An 18 g toy is shaken by a weight that throws 0.65 N round at 167 turns a second; this piece carries it on a smooth floor and must turn the shaking into a run of at least 40 mm/s, head (−y) first. It drops from above onto a level seat at z 7.8 in a belly whose underside is at z 6, with the floor at z 0 and a window cut for each foot, over 1.6 mm studs at (±6.2, −7) and (±8.5, 12.4), and a clamp closes on it at z 9. A 6 mm motor lies above on z 12 from y −11 to −1, and a battery housing takes the middle, up to 7.5 mm to each side, from y −2.8 back, and rounds off behind y 7.6. Children will pull at whatever shows below with up to 70 N; 1,000,000 a year.

To run, the feet must bend easily one way and spring back, millions of times. Natural rubber of Shore 50 A does that and grips smooth floors.

Twelve bristles stand in two rows 18 mm apart, outside the battery. They lean 12 degrees with the tips trailing, so each downward throw pushes the toy forward. A step of 0.3 mm at 167 Hz would give 50 mm/s, still to be tested. The tip is 2.6 mm across and 1.7 along, so it bends more readily along the run than sideways.

All twelve hang from one H-shaped web, 1.2 mm thick, that lies inside the belly with a hole for each stud. It is hollowed under the motor, so the can does not rest on rubber.

The piece is compression-moulded, parted at the web, and the slanted blades strip out. One bristle has about 4.1 mm² at its tip: 70 N means 17 MPa. Silicone of the same hardness tears at about 45 N, and a torn-off tip is small enough for a child to choke on. So the feet are of natural rubber with a strength of at least 20 MPa: the tip holds 4.1 × 20 = 82 N. It is cured with accelerators that form no nitrosamines, since a child may chew it. A pull of 70 N on moulded samples must show that the web stays in the belly too.

CAD program (build123d, mm):

```python
"""Bristles: natural rubber of Shore 50 A and at least 20 MPa, so that no tip tears off at 70 N."""

import math
from functools import cache
from build123d import *

PLAY = 0.1
LOW_SEAM = 12  # the height of the motor's axis
PEG = 1.6
BRISTLES, BRISTLE_PITCH, BRISTLE_LEAN, BRISTLE_HIGH, BRISTLE_Y = 6, 3.75, 12, 5.5, 0.7
BRISTLE_ROWS = 18
BRISTLE_ROOT, BRISTLE_TIP, BRISTLE_CORNER = (2.8, 2.4), (2.6, 1.7), 0.6
WEB_Z, WEB_THICK, WEB_WIDE, WEB_ENDS = 7.8, 1.2, 3.2, (-10.2, 10.2)
MOTOR_D = 6
MOTOR_L = 10
MOTOR_Y, MOTOR_Z = -11, LOW_SEAM  # the can's front face
CLAMP_Y = -7
CLAMP_LONG = 4.4
CLAMP_STUDS = [(6.2, CLAMP_Y), (8.5, 12.4)]  # on the left side
DOWN = (Align.CENTER, Align.CENTER, Align.MAX)
AT_MOTOR = Location((0, MOTOR_Y, MOTOR_Z), (90, 0, 0))
BRISTLE_TRAIL = BRISTLE_HIGH * math.tan(math.radians(BRISTLE_LEAN))
BRISTLE_ROOTS = [BRISTLE_Y - BRISTLE_TRAIL + (k - (BRISTLES - 1) / 2) * BRISTLE_PITCH for k in range(BRISTLES)]
BRISTLE_PLACES = [(side * BRISTLE_ROWS / 2, y) for side in (1, -1) for y in BRISTLE_ROOTS]
WEB_X = (BRISTLE_ROWS - BRISTLE_ROOT[0] + WEB_WIDE) / 2
STUDS = [(side * x, y) for x, y in CLAMP_STUDS for side in (1, -1)]


def web_plan(grow=0.0):
    """The H that the bristles' web and the motor clamp have in common."""
    front, rear = WEB_ENDS
    with BuildSketch() as plan:
        for start, end in (((WEB_X, front), (WEB_X, rear)), ((WEB_X, rear), CLAMP_STUDS[1])):
            SlotCenterPoint((Vector(start) + Vector(end)) / 2, end, WEB_WIDE + 2 * grow)
        mirror(about=Plane.YZ)
        with Locations((0, CLAMP_Y)):
            Rectangle(2 * WEB_X, CLAMP_LONG + 2 * grow)
    return plan.sketch


@cache
def make_bristles():
    with BuildPart() as blade:
        with BuildSketch():
            with Locations((0, BRISTLE_TRAIL)):
                RectangleRounded(*BRISTLE_TIP, BRISTLE_CORNER)
        with BuildSketch(Plane.XY.offset(BRISTLE_HIGH)) as root:
            RectangleRounded(*BRISTLE_ROOT, BRISTLE_CORNER)
        loft()
        extrude(Pos(Z=BRISTLE_HIGH) * root.sketch_local, amount=WEB_Z - BRISTLE_HIGH)
    with BuildPart() as unit:
        with BuildSketch(Plane.XY.offset(WEB_Z)):
            add(web_plan())
            with Locations(*STUDS):
                Circle((PEG + PLAY) / 2, mode=Mode.SUBTRACT)
        extrude(amount=WEB_THICK)
        with Locations(AT_MOTOR):  # clear of the can
            Cylinder(MOTOR_D / 2 + 2 * PLAY, MOTOR_L, align=DOWN, mode=Mode.SUBTRACT)
        with Locations(*BRISTLE_PLACES):
            add(blade.part)
    return unit.part


result = make_bristles()
```
